A cleaning head has two long rollers hanging on either side of an aluminium box tube. Each end needs a plate that holds the rollers to the tube, and carries the ears by which the head hangs.

Datum: the line midway between the roller axes. The axes are 245 mm to each side. The tube is 120 mm wide, runs from 5 mm below the datum to 175 mm above it, and is welded on. Each roller ends in a 30 mm journal in a flange bearing with two M14 bolts, 58.5 mm to each side of its axis. The rollers come in from below with their bearings fitted. A sheet hood, 407 mm to each side and 177 mm high outside, ends at the plate and should be covered.

At one end of the head each roller has a drive; its torque arm is held by an M8 screw 75 mm beside the axis, toward the same side on both rollers, and 75 mm above it, with up to 760 N. Each bearing carries about 0.4 kN. The head works on slopes of up to 41 degrees with its drives at the upper end, and there each bearing also holds its roller lengthways, with up to 0.5 kN. Two ears are welded on the outside of each plate, 28 to 40 mm to each side of the middle and from 5 to 175 mm above the datum. They carry most at the lower end, with the head at its lowest: about 6 kN between them pressing along the tube, and 1 kN upward and square to it, at an eye 173 mm out from the plate and 100 mm above the middle of their root. 80 a year, one design for both ends.

The plate is welded to an aluminium tube, so it is aluminium too: 6061-T6, 12 mm thick, laser-cut.

The rollers are five metres long and go in from below with bearings fitted, so each journal gets a slot, 46 mm wide and open at the bottom. It leaves 8 mm round the journal. The bearing's housing bridges the slot, with one bolt on each side in a 15.5 mm hole.

The outline is 824 mm wide and reaches 187 mm above the axes, a little outside the hood all round. Below, it follows the bearings and is cut away under the tube.

Each side has a tapped M8 hole for a torque arm, with 12 mm of thread, one and a half diameters. Both ends get the holes, so one plate serves for either. The 0.4 kN at each bearing bends the plate edgewise to about 1 MPa beside the tube. The 0.5 kN along a roller bends it flatwise: 185 mm from the tube it makes 93 N m, and on a section of 198 x 12 mm about 20 MPa. The ears stand 14 mm inside the tube's side walls. Their 6 kN, 100 mm above the middle of the root, and 1 kN, 173 mm out, put 387 N m on each, which loads its 170 mm root with up to 80 N/mm, and the pressing itself adds 18; over the 14 mm that bends the plate to about 57 MPa. Together this is 77 MPa, and 6061 yields at about 100 MPa beside a weld. So ears, thread and weld set the thickness.

The model, in build123d:

```python
"""Brush end plate. The rollers come in from below, through its two slots. Tapped for the drives' torque arms, which the upper one holds."""

import math
from build123d import *

def heading(dx, dy):
    return math.degrees(math.atan2(dy, dx))


def both_sides(half):
    """A closed outline from its half at +x."""
    return [*half, *[(-x, y) for x, y in reversed(half)]]


CLEAR = {3: 3.4, 4: 4.5, 5: 5.5, 6: 6.6, 8: 9, 10: 11, 12: 13.5, 14: 15.5, 16: 17.5}
SPINE = (180, 120, 6, 7)
ROLLER_Y = 245
END_T = 12
SPINE_TOP = 175
SPINE_BOTTOM = SPINE_TOP - SPINE[0]
JOURNAL_D = 30
BEARING_BOLT = 58.5
TORQUE_PIN = (75, 75)


def holes(points, d):
    """Round holes in the open sketch."""
    with Locations(*points):
        Circle(d / 2, mode=Mode.SUBTRACT)


def slot(a, b, width, mode=Mode.ADD):
    """A slot from a to b in the open sketch."""
    a, b = Vector(a), Vector(b)
    with Locations((a + b) / 2):
        SlotCenterToCenter((b - a).length, width, rotation=heading(b.X - a.X, b.Y - a.Y), mode=mode)


def outline(points, radius=0):
    """A polygon with rounded corners, as a face."""
    face = Face(Wire.make_polygon(points))
    face = face if face.normal_at().Z > 0 else -face
    return face.fillet_2d(radius, face.vertices()) if radius else face


half = [(140, SPINE_BOTTOM - 6), (ROLLER_Y - 70, -62), (ROLLER_Y + 70, -62), (412, 50), (412, 150), (340, SPINE_TOP + 12)]
with BuildPart() as plate:
    with BuildSketch():
        add(outline(both_sides(half), 8))
        with Locations((-ROLLER_Y, 0), (ROLLER_Y, 0)):
            slot((0, -100), (0, 0), JOURNAL_D + 16, Mode.SUBTRACT)
            holes([(-BEARING_BOLT, 0), (BEARING_BOLT, 0)], CLEAR[14])
            holes([TORQUE_PIN], 8)
    extrude(amount=END_T)

result = plate.part
```
